Front half of the hand control on a standing driver's tiller. Heights run along the arm from its hinge, depths rearward from the arm's middle.

- Arm: 70 × 50 mm steel tube, 4 mm wall. Its front wall ends at 335 mm, its rear wall at 422 mm. M5 threads in front at ±23 mm, heights 306 and 327; holes for 4.8 × 22 tapping screws in the rear wall at ±23 mm, height 405.
- Rear half: 88 mm wide, up to 574 mm, with half-round grips (27 mm) looping out to ±212 mm. It meets this part at depth 93 mm above height 348, at depth 20 mm below height 330 and on a slope between, and brings six 3.5 mm tapping screws.
- A throttle shaft crosses at depth 93, height 546, through a 12.5 mm opening.
- A body switch takes two screws at ±18 mm, height 552. Its lead leaves through a 10 mm opening in the top, at depth 93.
- Load: 900 N on the grips, up to height 510.
- 150 a year, indoors.

Hands, screws and a crash load all meet in one shell, so I mould it in glass-filled nylon. Walls are 3 mm, and 3.75 mm in the flanks that carry the grips. It parts along the seam with the rear half.

The four M5 screws alone would be poor: their rows are 21 mm apart, so 900 N at height 510 would load one row with 8.7 kN. I therefore also use the arm's long rear wall. Two 11 mm bosses reach back to it, 89 mm above the middle of the M5 screws, which cuts the pull to about 1 kN each. The tapping screws bite 18 mm there, and pairs of 2 mm ribs tie the bosses to the flanks.

Four pads, joined in pairs by ribs, lie on the arm's front, so the neck needn't match the tube everywhere. The M5 heads sit in recesses. Bosses for the rear half end in 6 mm spigots that centre the two shells.

The 2.8 mm pilot holes for the rear half's screws run to depth 82 mm in the grips' four bosses. At ±80 mm, height 408, that is the front face of the 22 mm thick web, and holes as deep would break through it. These two therefore end at depth 85.5 mm; that leaves 3.5 mm of nylon, and the screws' tips reach only to 87 mm.

The model, in FreeCAD:

```python
"""Head front."""

import math

import FreeCAD as App
import Part
from FreeCAD import Vector

UP = Vector(0, 0, 1)
LEFT = Vector(1, 0, 0)
REAR = Vector(0, 1, 0)
FRONT = Vector(0, -1, 0)
CLEARANCE = {2.9: 3.4, 3: 3.4, 3.5: 4, 4: 4.5, 4.8: 5.5, 5: 5.5, 6: 6.6, 8: 9, 10: 11, 12: 13.5, 16: 17.5}


def tan(degrees):
    return math.tan(math.radians(degrees))


def at(x=0, y=0, z=0, way=UP):
    """A place whose z points along way."""
    across = REAR if way == LEFT else LEFT
    return App.Placement(Vector(x, y, z), App.Rotation(across, way.cross(across), way, "ZXY"))


def both(points):
    """The left half of an outline, then its mirror image, backward."""
    return [*points, *[(-p[0], *p[1:]) for p in reversed(points) if p[0]]]


class Screws:
    """A set of like screws. Each place lies under a head."""

    def __init__(self, m, length, grip, places):
        self.m = m
        self.length = length
        self.grip = grip
        self.places = places


HALF = 405
SHELL_T = 3
DRAFT = 1.2
INSIDE_R, SHUT_OFF = SHELL_T / 2, 3.5  # their inside corners, and the lean of edges where cavity and core shut on each other
ARM_D = 50
ARM_WALL = 4
HEAD_HALF, HEAD_FOOT, HEAD_TOP, HEAD_BACK, NECK_SEAM, NECK_FOOT, NECK_TOP = 44, 293, 574, 124, 20, 330, 348
HEAD_FACE = [(285, -31, 8), (302, -31, 9), (320, -31, 10), (355, -26, 14), (390, -14, 17), (490, 27, 18), (584, 58, 18)]  # height, y, corner
GRIP_D, GRIP_Y = 27, 93
HEAD_SCREW_X, HEAD_ROWS = 23, (306, 327)  # the screws that hold the head on the arm
TIP_ROW, TIP_BOSS, TIP_PILOT, TIP_CORE = 405, 11, 4, 26  # two more hold it to the arm's tip, in cored bosses
TIP_RIB_Y, TIP_RIB_T, TIP_RIB_PITCH, RIB_DRAFT = 10, 2, 8, 0.5  # a pair of ribs ties those bosses to the flanks
HEAD_FLANK = 1.25  # the flanks carry the grips, and are this many walls thick
GRIP_PATH = [(30, 510), (165, 500, 55), (208, 425, 45), (160, 366, 45), (30, 362)]
WING, WING_T = both([(140, 364), (168, 388, 12), (84, 452, 40), (30, 462)]), 22
THROTTLE = at(0, GRIP_Y, 546, LEFT)
THROTTLE_HOLE = 12.5
THUMB_X = 46
BELLY = at(0, GRIP_Y, HEAD_TOP + 0.5)
HEAD_SCREWS = Screws(5, 12, SHELL_T + ARM_WALL, [at(x, -ARM_D / 2 - SHELL_T, z, FRONT) for x in (-HEAD_SCREW_X, HEAD_SCREW_X) for z in HEAD_ROWS])
NECK_SCREWS = Screws(4.8, 22, ARM_WALL, [at(x, ARM_D / 2, TIP_ROW, REAR) for x in (-HEAD_SCREW_X, HEAD_SCREW_X)])
SHELL_SCREWS = Screws(3.5, 9.5, 2.5, [at(x, GRIP_Y + 3.5, z, REAR) for x, z in both([(70, 507), (186.5, 462.5), (80, 408)])])
BELLY_SCREWS = Screws(3.5, 9.5, 2.5, [at(x, 44, 552, FRONT) for x in (-18, 18)])


def bends_of(points, closed):
    """For each corner (u, v) or (u, v, radius): where its arc starts, its middle, and where it ends."""
    out = []
    for k, p in enumerate(points):
        here = Vector(p[0], p[1], 0)
        if len(p) < 3 or not closed and k in (0, len(points) - 1):
            out.append((here, None, here))
            continue
        a, b = [(Vector(q[0], q[1], 0) - here).normalize() for q in (points[k - 1], points[(k + 1) % len(points)])]
        half = a.getAngle(b) / 2
        reach = p[2] / math.tan(half)
        out.append((here + a * reach, here + (a + b).normalize() * (p[2] * (1 / math.sin(half) - 1)), here + b * reach))
    return out


def line_of(points, place, closed=True):
    """A polygon, or an open line, whose corners may have a radius."""
    corners = [[v and place.multVec(v) if v is not None else None for v in bend] if False else
               [None if v is None else place.multVec(v) for v in bend] for bend in bends_of(points, closed)]
    edges = []
    for k, (start, middle, end) in enumerate(corners):
        if middle is not None:
            edges.append(Part.Arc(start, middle, end).toShape())
        if closed or k < len(corners) - 1:
            edges.append(Part.LineSegment(end, corners[(k + 1) % len(corners)][0]).toShape())
    return Part.Wire(edges)


def prism(points, x0, x1):
    """An outline of points (y, z), from x0 to x1."""
    wire = Part.makePolygon([Vector(x0, y, z) for y, z in [*points, points[0]]])
    return Part.Face(wire).extrude(Vector(x1 - x0, 0, 0))


def post(places, d, z0, z1):
    solid = Part.makeCylinder(d / 2, abs(z1 - z0), Vector(0, 0, min(z0, z1)))
    return [solid.transformed(p.toMatrix()) for p in places]


def turned(profile, places):
    """A closed profile of (diameter, z), turned about the z of each place."""
    points = [Vector(d / 2, 0, z) for d, z in profile]
    solid = Part.Face(Part.makePolygon([*points, points[0]])).revolve(Vector(0, 0, 0), UP, 360)
    return [solid.transformed(p.toMatrix()) for p in places]


def drafted(places, d, z0, z1):
    """A moulded boss or counterbore: d at z0, and wider toward z1."""
    return turned([(0, z0), (d, z0), (d + 2 * abs(z1 - z0) * tan(DRAFT), z1), (0, z1)], places)


def clear(screws):
    """Clearance holes."""
    return post(screws.places, CLEARANCE[screws.m], 0, -screws.grip)


def pilot(screws, places, depth=0):
    """Holes in plastic for screws that form their own thread."""
    return post(places, round(0.8 * screws.m, 1), -screws.grip, -(depth or screws.length + 1.5))


def edges_at(shape, chosen):
    """The edges whose middles are chosen."""
    return [e for e in shape.Edges if not e.Degenerated and chosen(e.valueAt((e.FirstParameter + e.LastParameter) / 2))]


def seam(z):
    """Where the head's two shells meet at that height."""
    return min(GRIP_Y, NECK_SEAM + max(z - NECK_FOOT, 0) * (GRIP_Y - NECK_SEAM) / (NECK_TOP - NECK_FOOT))


def behind_seam():
    """All that lies behind the seam, and the seam's gap."""
    low, high, gap = HEAD_FOOT - 60, HEAD_TOP + 60, 0.15
    return prism([*[(seam(z) - gap, z) for z in (low, NECK_FOOT, NECK_TOP, high)], (HALF, high), (HALF, low)], -HALF, HALF)


def head_body(wall):
    """The front of the head with its grips as a solid, less a skin of that thickness; it runs on past the seam."""
    rows, far, slope = HEAD_FACE, GRIP_Y + 150, tan(DRAFT)

    middle = at(0, GRIP_Y, 0, FRONT)
    start, toward = [middle.multVec(Vector(p[0], p[1], 0)) for p in GRIP_PATH[:2]]
    circle = Part.Wire([Part.makeCircle(GRIP_D / 2 - wall)])
    circle.Placement = App.Placement(start, App.Rotation(Vector(0, 1, 1), Vector(0, 0, 0), toward - start, "ZXY"))
    grip = line_of(GRIP_PATH, middle, False).makePipeShell([circle], True, False)

    face = Part.Face(line_of(WING, at(0, GRIP_Y - WING_T / 2 + wall, 0, FRONT)))
    if wall:
        face = face.makeOffset2D(-wall, 2)
    wing = face.extrude(Vector(0, WING_T - 2 * wall, 0))
    wing = wing.makeFillet(WING_T / 2 - 1.5 - wall, edges_at(wing, lambda m: abs(m.y - GRIP_Y) > 1))

    def flank(y):
        return HEAD_HALF - HEAD_FLANK * wall - (GRIP_Y - y) * slope

    sections = []
    for before, (z, y, r), after in zip([rows[0], *rows], rows, [*rows[1:], rows[-1]]):
        lean = math.atan2(after[1] - before[1], after[0] - before[0])
        front, level = y + wall * math.cos(lean), z - wall * math.sin(lean)
        sections.append(line_of(both([(flank(far), far), (flank(front), front, r - wall)]), at(0, 0, level)))
    neck, knee, body = [Part.makeLoft(sections[k:k + 3], True, False, False, 8) for k in (0, 2, 4)]
    foot, top, back = HEAD_FOOT, HEAD_TOP - wall, HEAD_BACK + 1
    solid = neck.fuse([knee, body]).common(prism(
        [(-70, foot + (NECK_SEAM + 70) * tan(SHUT_OFF)), (NECK_SEAM, foot), (back, foot + (back - NECK_SEAM) * tan(SHUT_OFF)), (back, top - (back - GRIP_Y) * slope), (GRIP_Y, top), (-70, top - (GRIP_Y + 70) * slope)],
        -HALF, HALF))
    if wall:
        solid = solid.makeFillet(INSIDE_R, edges_at(solid, lambda m: m.y < GRIP_Y - 1 and abs(top - (GRIP_Y - m.y) * slope - m.z) < 0.01))
    solid = solid.fuse([wing, grip, grip.mirror(Vector(0, 0, 0), LEFT)])
    if not wall:  # the roots of the grips
        solid = solid.makeFillet(INSIDE_R, edges_at(solid, lambda m: abs(abs(m.x) - HEAD_HALF) < 1 and abs(m.y - GRIP_Y) < GRIP_D / 2 + 0.5 and NECK_FOOT + 15 < m.z < THROTTLE.Base.z))
    return solid


def head_notches():
    """For the throttle's shaft and the belly switch's wires; the mould's plugs for them end in cones, which shut off at an angle."""
    return [
        *turned([(0, -THUMB_X - 2), (THROTTLE_HOLE, -THUMB_X), (THROTTLE_HOLE, THUMB_X), (0, THUMB_X + 2)], [THROTTLE]),
        *turned([(0, -2 * SHELL_T), (10, -2 * SHELL_T), (10, 2), (0, 4)], [BELLY]),
    ]


inside = head_body(SHELL_T)
bosses = drafted(HEAD_SCREWS.places, 16, -SHELL_T, SHELL_T / 2)  # the neck lies on the arm with four pads and a rib between each pair
for z in HEAD_ROWS:
    bosses.append(prism([(-ARM_D / 2 - 0.5, z - 0.9), (-ARM_D / 2 - 0.5, z + 0.9), (-ARM_D / 2 - 5, z + 1), (-ARM_D / 2 - 5, z - 1)], -HEAD_SCREW_X, HEAD_SCREW_X))
bosses += drafted(NECK_SCREWS.places, TIP_BOSS, -NECK_SCREWS.grip, -ARM_D)
for side in (-1, 1):
    z = TIP_ROW + side * TIP_RIB_PITCH / 2
    thin = TIP_RIB_T / 2
    thick = thin + (TIP_RIB_Y + ARM_D / 2) * tan(RIB_DRAFT)
    bosses.append(prism([(TIP_RIB_Y, z - thin), (TIP_RIB_Y, z + thin), (-ARM_D / 2, z + thick), (-ARM_D / 2, z - thick)], -HEAD_HALF, HEAD_HALF))
bosses += drafted(SHELL_SCREWS.places, 7.8, -3, -20)
bosses += drafted(BELLY_SCREWS.places, 7.2, -13.5, -4)
bosses = bosses[0].fuse(bosses[1:])
room = inside.cut(bosses)
# round the edges where the bosses and ribs meet the walls
old = Part.Compound([e for e in inside.Edges + bosses.Edges if not e.Degenerated])
room = room.makeFillet(INSIDE_R / 2, edges_at(room, lambda m: old.distToShape(Part.Vertex(m))[0] > 0.01))

part = head_body(0).cut(room)
part = part.cut(behind_seam())
part = part.cut(head_notches())
part = part.fuse([
    *post(SHELL_SCREWS.places, 6, -SHELL_SCREWS.grip, -4),
    *drafted(BELLY_SCREWS.places, 7.2, -BELLY_SCREWS.grip, -7.5),
])
part = part.cut(pilot(BELLY_SCREWS, BELLY_SCREWS.places))
part = part.cut(turned([(0, -NECK_SCREWS.grip), (TIP_PILOT, -NECK_SCREWS.grip), (TIP_PILOT - 2 * TIP_CORE * tan(RIB_DRAFT), -NECK_SCREWS.grip - TIP_CORE), (0, -NECK_SCREWS.grip - TIP_CORE)], NECK_SCREWS.places))
part = part.cut(pilot(SHELL_SCREWS, [p for p in SHELL_SCREWS.places if p.Base.z <= WING[2][1]]))
part = part.cut(pilot(SHELL_SCREWS, [p for p in SHELL_SCREWS.places if p.Base.z > WING[2][1]], GRIP_D / 2 + 1))  # cores the grips' four taller bosses; the two in the web have no room for it
part = part.cut(drafted(HEAD_SCREWS.places, 10.5, 0, 8))
part = part.cut(clear(HEAD_SCREWS))

result = part
Part.show(result)
```
